We need the rear wall of a small hall drawer, 4,000 a year.

1. It fits between two side walls, 15 thick and 515 apart. They are 140 high; take z = 0 at their lower edge.
2. Each side has two countersunk holes for 4 x 40 screws, at z 35 and 105, on the rear wall's middle plane.
3. A 4 mm bottom panel arrives from the front with its underside at z = 10. Its rear edge must be held against lifting and dropping, and may reach up to 5.4 mm into the wall.
4. The contents weigh up to 5 kg and slide against this wall when the drawer is pulled open quickly.
5. The drawer's runners hold the sides; nothing else touches the wall.
6. Its upper edge is seen and touched.

The end screws set the thickness. In 15 mm faced MDF a 4 mm screw on the middle plane has 5.5 mm of board on each side. The pilots are 2.8 mm and 25.5 deep, to suit the 25 mm of screw that passes the side wall. Two screws at each end, 70 mm apart, also stop the wall from twisting when the contents slide against it.

I make it as high as the sides, 140 mm, so the rim is level all round. A 1 mm ABS band finishes the upper edge; the blank is cut 1 mm short for it.

The bottom panel's edge enters a groove in the front face, 6 deep and 4.6 wide. That leaves 0.6 mm of play both in depth and in height, with 10 mm of board below to carry the panel and 9 mm behind it. The router cuts the groove straight through from end to end, and a jig bores the ends.

The model, in CadQuery:

```python
"""Drawer back."""

import cadquery as cq

WIDTH = 1200  # of the cabinet, which holds two of these drawers with a divider between them
T = 18  # thickness of the cabinet's boards
BAND = 1  # thickness of the ABS edge band
OVERHANG = 2  # of the cabinet's top and bottom past its sides
INNER = WIDTH / 2 - OVERHANG - T  # from the cabinet's middle to the inner face of its side
GROOVE, PLAY = 6, 0.6  # depth of the grooves, and room in them for the board's tolerance
RUNNER_ROOM = 13  # a runner takes 12.7 to 13.5 a side; the boards' tolerance makes this 12.75 to 13.25
BOX_T = 15
BOX_H = 140
BOX_W = INNER - T / 2 - 2 * RUNNER_ROOM
BOX_JOINT_Z = (35, BOX_H - 35)
BASE_T, BASE_Z = 4, 10
DRAWER_SCREW = (4, 40, 2.8, 4.5)  # diameter, length, pilot, clearance
SIDES = (-1, 1)

half = BOX_W / 2 - BOX_T

# A blank, cut short where it is banded
back = cq.Workplane("XY").box(2 * half, BOX_T, BOX_H - BAND, centered=(True, True, False))

groove = (
    cq.Workplane("XY", origin=(0, -BOX_T / 2, BASE_Z))
    .box(2 * half, GROOVE, BASE_T + PLAY, centered=(True, False, False))
)
back = back.cut(groove)

# Pilot holes for a screw that first passes through the drawer side
_, length, d, _ = DRAWER_SCREW
depth = length - BOX_T + 0.5
for s in SIDES:
    pilots = (
        cq.Workplane("YZ", origin=(s * half, 0, 0))
        .pushPoints([(0, z) for z in BOX_JOINT_Z])
        .circle(d / 2)
        .extrude(-s * depth)
    )
    back = back.cut(pilots)

result = back
```
